- Upright on a welding robot's turret that carries the wire spool and, on a shelf, the wire feeder.
- Datum: centre of its fixing pad; x across, z up.
- Pad: four M8 holes at (±35, ±27).
- Spool spindle: M16 with a nut behind, at (67, 159).
- Shelf: top at z 434, x −81 to 113, joined to the front.
- Spool cover: 172 mm radius round the spindle, 1 mm in front of the post, with M5 screws at (67, 69) and (67, 249).
- A lifting eye, 54 mm across and 12 mm thick, stands edge-on at (27, 112) and reaches into the post's plane. A hook must pass.
- A feeder cable is tied along the right edge.
- Load: spool 8 kg, feeder and shelf 8 kg, centred 75 mm in front; 3 m/s² outward when swivelling.
- 400 a year.

All the interfaces lie in one plane, so the post is a flat plate of S235, laser cut and welded to the shelf.

Sway decides its thickness. Weight and swivelling bend it by about 28 N m. At 9.53 mm the top moves roughly 1 mm; 6.35 mm plate would move 3.4 times as far and shake the feeder.

The cover runs 1 mm in front of the plate and over the upper fixing screws, so the M8 holes are countersunk and the heads lie flush. The cover's own M5 screws are tapped into the plate.

A slot 20 mm wide and 56 mm high lets the lifting eye stand through, with 4 mm free on each side. Two 10 mm holes near the right edge take cable ties. The plate is 100 mm wide at the foot and 130 mm above, where it has to clear the slot and meet the shelf. Its edges are broken before coating.

The part in FreeCAD (millimetres):

```python
"""Spool post, drawn from the robot's origin: the centre of the fixing pad lies at (5, -168, 261), and the front faces -y."""

import math
import FreeCAD as App
import Part
from FreeCAD import Vector

PLATE = 9.53
CLEAR = {3: 3.4, 4: 4.5, 5: 5.5, 6: 6.6, 8: 9, 10: 11, 12: 13.5, 16: 18}
EYE_AT = (32, -150)
EYE_Z = 345
EYE_RISE = 28
EYE_SLOT = (20, 56)
POST_Y = -168
SPOOL_AT = (72, 420)
POST_FACE = POST_Y - PLATE
SHELF_TOP = 695


def grid_of(du, dv, at=(0, 0)):
    """Two or four places, du by dv apart."""
    return sorted({(at[0] + i * du / 2, at[1] + j * dv / 2) for i in (-1, 1) for j in (-1, 1)})


def contour(corners):
    """A face at POST_Y through corners (x, z) or (x, z, radius)."""
    points, arcs = [Vector(c[0], POST_Y, c[1]) for c in corners], []
    for k, corner in enumerate(corners):
        p = points[k]
        if len(corner) < 3:
            arcs.append((p,))
            continue
        a = (p - points[k - 1]).normalize()
        b = (points[(k + 1) % len(points)] - p).normalize()
        r = corner[2]
        run = r * math.tan(a.getAngle(b) / 2)
        arcs.append((p - a * run, p + (b - a).normalize() * (math.hypot(r, run) - r), p + b * run))
    edges = []
    for arc, following in zip(arcs, arcs[1:] + arcs[:1]):
        if len(arc) == 3:
            edges.append(Part.Arc(*arc).toShape())
        edges.append(Part.LineSegment(arc[-1], following[0]).toShape())
    return Part.Face(Part.Wire(edges))


def centred(du, dv, r, at):
    u0, u1, v0, v1 = at[0] - du / 2, at[0] + du / 2, at[1] - dv / 2, at[1] + dv / 2
    return contour([(u0, v0, r), (u1, v0, r), (u1, v1, r), (u0, v1, r)])


def pierce(d, places):
    """Round holes through the plate."""
    return [Part.makeCylinder(d / 2, PLATE, Vector(x, POST_FACE, z), Vector(0, 1, 0)) for x, z in places]


POST_BOLTS = grid_of(70, 54, (5, 261))
SHELL_SCREWS, SINK_D = grid_of(0, 180, SPOOL_AT), 18
POST_OUTLINE = [(-45, 218, 8), (55, 218, 8), (110, 290, 20), (110, SHELF_TOP), (-20, SHELF_TOP), (-20, 350, 20), (-45, 310, 20)]
TIE_HOLES = grid_of(0, 60, (98, 620))

through = Vector(0, -PLATE, 0)
post = contour(POST_OUTLINE).extrude(through)

holes = pierce(CLEAR[8], POST_BOLTS)
for x, z in POST_BOLTS:
    holes.append(Part.makeCone(SINK_D / 2, CLEAR[8] / 2, (SINK_D - CLEAR[8]) / 2, Vector(x, POST_FACE, z), Vector(0, 1, 0)))
holes += pierce(16.5, [SPOOL_AT])
holes += pierce(10, TIE_HOLES)
holes.append(centred(*EYE_SLOT, 9, (EYE_AT[0], EYE_Z + EYE_RISE)).extrude(through))      # the eye stands across the post, so that a hook can pass
holes += pierce(5, SHELL_SCREWS)      # cover screws

result = post.cut(holes).removeSplitter()
Part.show(result)
```
